A benchtop laboratory centrifuge needs an outer housing that closes both sides and the top and lifts off for service. From the spindle axis (x forward, y to the right as seen from the front) and the bench (z up), it spans x -282 to 294, y -282.5 to 462.5, z 20 to 304. The base's side walls, at y -278 and 458, have M6 threads at x -238, 16 and 270, z 50; screw heads may stand out 1 mm at most. The lid seal grips a 472 mm round opening on the axis. Two lid strikes pass down at y ±220, x 261 to 288, each 12.7 mm thick, and an 18 mm gas spring at y -252 leans from x -185 to -248 at deck height. The lid's side rims run at z 307, but ahead of x 252 they drop to z 297 at x 288; the housing must stay under them. The deck also takes three M3 screws into the rear panel's flange at x -269, y -215, 0 and 260, four 4.8 mm tapping screws up into the cooling bay's cap at x -150 and 200, y 305 and 435, and an M4 earth stud, on bare metal, at x -245, y -130. The latch's emergency cord needs a 10 mm hole in the right wall at x 276, z 196. The right wall must pass air through at least 100 cm². It is wiped with detergent or 70% ethanol; 2,000 are made a year.

The housing has to cover three faces and come off upward, so I make it one folded channel: two sides and the deck, with no seams on top. DC01 steel, 1.52 mm thick, folds cleanly, and powder coat takes the wiping; under the deck it is masked off round the earth stud, to leave bare metal there. At 2,000 a year it is laser-cut and folded; only the dimples need a press tool.

The base's walls stand 3 mm inside the casing's. Dimples 3 mm deep bridge that gap at each M6 screw and sink the 3.3 mm heads to within 0.3 mm of the surface. Elsewhere the sides stay clear of the base.

The strikes get slots 18 mm wide, open to the front edge, which leaves 2.6 mm each side. The gas spring gets a slot of 103 x 34 mm for its lean. Ahead of x 258 the deck slopes down 16 degrees, with 4 mm reliefs at the ends of that bend. Forty-eight slots of 5 x 50 mm in the right wall give about 117 cm² of air.

CAD program (CadQuery, mm):

```python
"""Casing."""

from math import cos, radians, sin, tan
import cadquery as cq

CLEAR = {3: 3.4, 4: 4.5, 5: 5.5, 6: 6.6, 8: 9}  # ISO 273 medium
SHEET = 1.52

HALF, RIGHT, REAR, SEAM, BOTTOM, DECK = 282.5, 462.5, -282, 294, 20, 304
FLAP_X = 258
FLAP_ANGLE = 16
MOUTH_R = 236
DIMPLE_XS, DIMPLE_Z, DIMPLE_D, DIMPLE_H = (-238, 16, 270), 50, 13, 3
VENT_L, VENT_W = 50, 5
SIDE_VENTS = [(-110 + 14 * i, 120 + 60 * j) for i in range(24) for j in range(2)]
DECK_SCREWS = [(-269, y) for y in (-215, 0, 260)]
BAY_SCREWS = [(x, y) for x in (-150, 200) for y in (305, 435)]
STRUT_Y = -252
STRIKE_YS = (-220, 220)
PLUG_AT = (276, 196)
BOND = (-245, -130)  # earth stud

FLAP_RELIEF, FLAP_L = 4, 32.5  # the bend relief of the deck's sloping flap leaves a slit under the lid

# Deck and side walls, bent from one sheet
casing = (
    cq.Workplane("XY", origin=(REAR, -HALF, BOTTOM))
    .box(SEAM - REAR, RIGHT + HALF, DECK - BOTTOM, centered=False)
    .edges("|X and >Z").fillet(2 * SHEET)
)
inside = (
    cq.Workplane("XY", origin=(REAR, -HALF + SHEET, BOTTOM))
    .box(SEAM - REAR, RIGHT + HALF - 2 * SHEET, DECK - SHEET - BOTTOM, centered=False)
    .edges("|X and >Z").fillet(SHEET)
)
casing = casing.cut(inside)

# Room for the flap
cheek = DECK - FLAP_RELIEF
relief = (
    cq.Workplane("XZ", origin=(0, -HALF, 0))
    .polyline([
        (FLAP_X - FLAP_RELIEF, DECK), (FLAP_X - FLAP_RELIEF, cheek),
        (SEAM - 20, cheek), (SEAM, cheek - 6), (SEAM, DECK),
    ])
    .close()
    .extrude(-(RIGHT + HALF))
)
casing = casing.cut(relief)

# Sloping flap
z = DECK - SHEET / 2
slope = radians(FLAP_ANGLE)
tip_x, tip_z = FLAP_X + FLAP_L * cos(slope), z - FLAP_L * sin(slope)
nx, nz = SHEET / 2 * sin(slope), SHEET / 2 * cos(slope)
miter = SHEET / 2 * tan(slope / 2)
middle = (RIGHT - HALF) / 2
flap = (
    cq.Workplane("XZ", origin=(0, -HALF + FLAP_RELIEF, 0))
    .polyline([
        (FLAP_X - 10, DECK), (FLAP_X + miter, DECK), (tip_x + nx, tip_z + nz),
        (tip_x - nx, tip_z - nz), (FLAP_X - miter, DECK - SHEET), (FLAP_X - 10, DECK - SHEET),
    ])
    .close()
    .extrude(-(RIGHT + HALF - 2 * FLAP_RELIEF))
    .edges(cq.selectors.NearestToPointSelector((FLAP_X, middle, DECK))).fillet(2 * SHEET)
    .edges(cq.selectors.NearestToPointSelector((FLAP_X, middle, DECK - SHEET))).fillet(SHEET)
)
casing = casing.union(flap)

# Dimples pressed into the side walls, with their screw holes
for y, way in ((-HALF, 1), (RIGHT, -1)):
    for x in DIMPLE_XS:
        dimple = cq.Workplane(obj=cq.Solid.makeCone(
            DIMPLE_D / 2 + DIMPLE_H, DIMPLE_D / 2, DIMPLE_H,
            cq.Vector(x, y, DIMPLE_Z), cq.Vector(0, way, 0),
        ))
        casing = casing.union(dimple.translate((0, way * SHEET, 0))).cut(dimple)

side = cq.Workplane("XZ", origin=(0, RIGHT, 0))
casing = (
    casing
    .cut(side.pushPoints([(x, DIMPLE_Z) for x in DIMPLE_XS]).circle(CLEAR[6] / 2).extrude(RIGHT + HALF))
    .cut(side.pushPoints([PLUG_AT]).circle(10 / 2).extrude(SHEET))
    .cut(side.pushPoints(SIDE_VENTS).slot2D(VENT_L, VENT_W, 90).extrude(SHEET))
)

# Openings in the deck
casing = (
    casing.copyWorkplane(cq.Workplane("XY", origin=(0, 0, DECK)))
    .pushPoints([(0, 0)]).hole(2 * MOUTH_R, SHEET)
    .pushPoints(DECK_SCREWS).hole(CLEAR[3], SHEET)
    .pushPoints([BOND]).hole(4, SHEET)
    .pushPoints(BAY_SCREWS).hole(CLEAR[5], SHEET)
    .pushPoints([((-260 - 157) / 2, STRUT_Y + 6)]).rect(103, 34).cutBlind(-15)
    .pushPoints([((FLAP_X - 4 + SEAM) / 2, y) for y in STRIKE_YS]).rect(SEAM - FLAP_X + 4, 18).cutBlind(-15)
)

result = casing
```
